A U-shaped water tube, 12.7 mm outside, cools a cap inside a vacuum pump, and each of its two parallel legs leaves through one of these ports in the pump's steel wall, 550 mm outside and 5 mm thick. Each port, 46 mm beside the radius between them, must seal air from vacuum on a 12.07 × 5.33 mm O-ring that needs 7 mm of length, backed on the vacuum side by a ring 20.9 × 3 mm and closed from outside by an M26 × 1.5 follower, whose 20.9 mm nose stands 4.5 mm beyond a 24 mm shoulder and which is 20 mm long in all. For cleaning, the emptied port must let the leg tilt by 14° and be drawn inward; a cooling coil passes 19 mm below the port's axis, and 120 ports are needed a year.

Seal and tilting tube both set this bore. It is turned from stainless steel 304, so the bare sealing surface cannot rust, and silver brazed into the wall.

The tube tilts about a point 12 mm from the inner end. There it needs a radius of 6.35 / cos 14° + 12 × tan 14° = 9.5 mm, and at the outer end, 22 mm the other way, 12.0 mm. The 19.5 mm inner opening and the 24.5 mm thread core each leave about 0.2 mm.

Behind a 4 mm web the gland is 21 mm wide, which squeezes the O-ring by (5.33 − 4.15) / 5.33 = 22%. A 3 mm taper from 23 mm leads the ring in uncut. The follower stops on a shoulder 18.5 mm from the inner end, so the O-ring always has 18.5 − 4.5 − 4 − 3 = 7 mm, however hard it is tightened.

The outside is 30 mm: 2 mm of wall round the thread, and nearly 4 mm clear of the coil.

CAD program (CadQuery, mm):

```python
"""Cap port. A gland between air and vacuum. Empty, it is wide enough for the cold cap's tube to be tilted and drawn out."""

import cadquery as cq

M26 = (26, 1.5, 12)
PORT_D = 30
PORT_L = 34
PORT_BORE = 19.5
PORT_WEB = 4
PORT_STOP = 18.5
GLAND_D = 21
GLAND_LEAD = (1, 3)

GLAND = [
    (PORT_BORE / 2, 0),
    (PORT_BORE / 2, PORT_WEB),
    (GLAND_D / 2, PORT_WEB),
    (GLAND_D / 2, PORT_STOP - GLAND_LEAD[1]),
    (GLAND_D / 2 + GLAND_LEAD[0], PORT_STOP),
    *[((M26[0] - M26[1]) / 2, z) for z in (PORT_STOP, PORT_L)],
]

result = (
    cq.Workplane("XZ")
    .polyline([(PORT_D / 2, 0), (PORT_D / 2, PORT_L), *GLAND[::-1]])
    .close()
    .revolve(360, (0, 0), (0, 1))
    .faces(">Z")
    .workplane(origin=(0, 0, PORT_L))
    .hole(M26[0], M26[2])
)
```
